A stepper motor drives a pump's rotor through one pair of gears, and this is the small one. Heights count upward from the motor's mounting face.

- **Motor shaft:** 6.35 mm across, 5.85 mm over its flat. The flat runs from 4.6 mm to the shaft's end at 20.6 mm.
- **Wheel:** acetal, 68 teeth, module 1, 20 degrees, with its teeth from 11.5 to 19.5 mm. The axes are 42.7 mm apart, 0.2 mm more than nominal, for the wheel's growth when warm.
- **Ratio:** 4 to 1.
- **Load:** 0.25 N m in either direction, at up to 192 rpm.
- **Room:** a bracket plate covers the motor's face up to 2 mm, with a 38.3 mm hole round the shaft. A deck lies at 26 mm.
- **Surroundings:** dry, inside the case. The room is at 0 to 40 °C, and the motor and the transformer make the case warmer than that.
- **Number:** 2,000 a year.

Four to one on 68 teeth asks for 17 teeth, about the fewest that a 20 degree hob cuts without undercutting them. The blank is turned from brass C360, which cuts freely, and then hobbed.

The torque puts 250 / 8.5 = 29 N on a tooth. Over the wheel's 8 mm that is about 29 / (8 x 1 x 0.3) = 12 MPa at the root, which is little for brass. The teeth are 10 mm long and reach 1 mm past the wheel on each side, so a small error in height costs no contact. They are thinned by 0.1 mm for backlash.

A hub 7 mm long sits on the motor's side, in the free height below the wheel. An M3 set screw in it presses on the shaft's flat, with (14 - 6.35) / 2 = 3.8 mm of wall for its thread. The hub's 14 mm is just under the 14.5 mm root circle, so the hob can run out over it.

The model, in CadQuery:

```python
"""Pinion; z = 0 is the hub's lower end, 3.5 mm above the motor's mounting face."""

from math import acos, cos, degrees, pi, radians, sin, tan
import cadquery as cq


def polar(r, angle, about=(0, 0)):
    return about[0] + r * cos(radians(angle)), about[1] + r * sin(radians(angle))


MODULE = 1
PINION_Z = 17
BACKLASH = 0.1
MOTOR_SHAFT = 6.35
PINION_HUB = 7
PINION_FACE = 10
PINION_HUB_D = 14


def gear(teeth, z=0):
    """Outline of a 20 degree involute gear with a tooth on +X, at height z."""
    pitch = MODULE * teeth / 2
    base, root, tip = pitch * cos(radians(20)), pitch - 1.25 * MODULE, pitch + MODULE
    start = max(base, root)

    def half(r):
        roll = [tan(a) - a for a in (acos(base / pitch), acos(base / r))]
        return degrees((pi * MODULE / 2 - BACKLASH) / 2 / pitch + roll[0] - roll[1])

    outline = cq.Workplane("XY", origin=(0, 0, z)).moveTo(*polar(root, -half(start)))
    for a in (360 * i / teeth for i in range(teeth)):
        if start > root:
            outline = outline.lineTo(*polar(start, a - half(start)))
        outline = (
            outline.threePointArc(polar(pitch, a - half(pitch)), polar(tip, a - half(tip)))
            .threePointArc(polar(tip, a), polar(tip, a + half(tip)))
            .threePointArc(polar(pitch, a + half(pitch)), polar(start, a + half(start)))
        )
        if start > root:
            outline = outline.lineTo(*polar(root, a + half(start)))
        outline = outline.threePointArc(
            polar(root, a + 180 / teeth), polar(root, a + 360 / teeth - half(start))
        )
    return outline.close()


pinion = (
    cq.Workplane("XY")
    .circle(PINION_HUB_D / 2)
    .extrude(PINION_HUB)
    .union(gear(PINION_Z, PINION_HUB).extrude(PINION_FACE))
    .faces(">Z")
    .workplane(origin=(0, 0, 0))
    .hole(MOTOR_SHAFT)
)
# M3 set screw
set_screw = cq.Workplane("YZ", origin=(0, 0, PINION_HUB / 2)).circle(1.5).extrude(PINION_HUB_D)
pinion = pinion.cut(set_screw)

result = pinion
```
